Inside a threaded cup, two thrust bearings must run without end play. This part closes the cup, sets the play and passes up to 291 N to the front bearing, whose washer is 14 mm across.

Measured forward from the washer's face, the cup's M16 × 1 thread reaches from 2 to 6.5 mm. Behind the thread, a relief of 16.2 mm diameter runs back to 0.5 mm behind that face. A turning 5.97 mm drawbar passes through the middle. With the gripper open, a rotating shaft end comes within 8.5 mm ahead of the washer's face. The fitter can reach the part only from the front, and 300 a year are needed.

A threaded ring gives fine adjustment: with 1 mm pitch, a tenth of a turn moves it 0.1 mm. I turn it from free-cutting steel and secure it with threadlocker once the play is gone.

The ring is 7 mm long. It fills the cup's 4.5 mm of thread, stands 0.5 mm out of the cup, and stays 1.5 mm from the shaft's end. Its rear millimetre is a plain nose of 14 mm diameter, the washer's own size, so the pull reaches the washer over nearly its whole face.

A 7 mm bore keeps the ring 0.5 mm from the turning drawbar. Two blind holes in the front face, 2 mm wide and 11 mm apart, take a pin wrench. They fit between the bore and the thread, so the outside needs no flats.

The model, in CadQuery:

```python
"""Pivot ring. Its nose, at z = 0, carries the grip's pull; a pin wrench turns it in until the bearings have no end play."""

import math
import cadquery as cq

DRILL_POINT = 140
THRUST_D = 14
RING_M = 16
RING_L, RING_BORE, RING_NOSE, RING_HOLES, RING_HOLE_D, RING_HOLE_DEPTH = 7, 7, 1, 11, 2, 2.5


def point_length(d):
    return d / 2 / math.tan(math.radians(DRILL_POINT / 2))


def turned(points):
    return cq.Workplane("XZ").polyline(points).close().revolve(360, (0, 0), (0, 1))


def drilled(d, depth):
    return turned([(0, 0), (d / 2, 0), (d / 2, depth), (0, depth + point_length(d))])


def half_section(outside, bore=0):
    """The half section of a turned piece, from its outside as (diameter, z)."""
    return [(bore / 2, outside[0][1]), *[(d / 2, z) for d, z in outside], (bore / 2, outside[-1][1])]


def barrel(d, start, end, lead):
    """One diameter, chamfered at both ends."""
    return [(d - 2 * lead, start), (d, start + lead), (d, end - lead), (d - 2 * lead, end)]


PIVOT_RING = [*barrel(RING_M, -RING_L, -RING_NOSE, 0.6), (THRUST_D, -RING_NOSE), (THRUST_D, 0)]
RING_PINS = [(x, 0, -RING_L) for x in (-RING_HOLES / 2, RING_HOLES / 2)]

ring = turned(half_section(PIVOT_RING, RING_BORE))
for pin in RING_PINS:
    ring = ring.cut(drilled(RING_HOLE_D, RING_HOLE_DEPTH).translate(pin))

result = ring
```
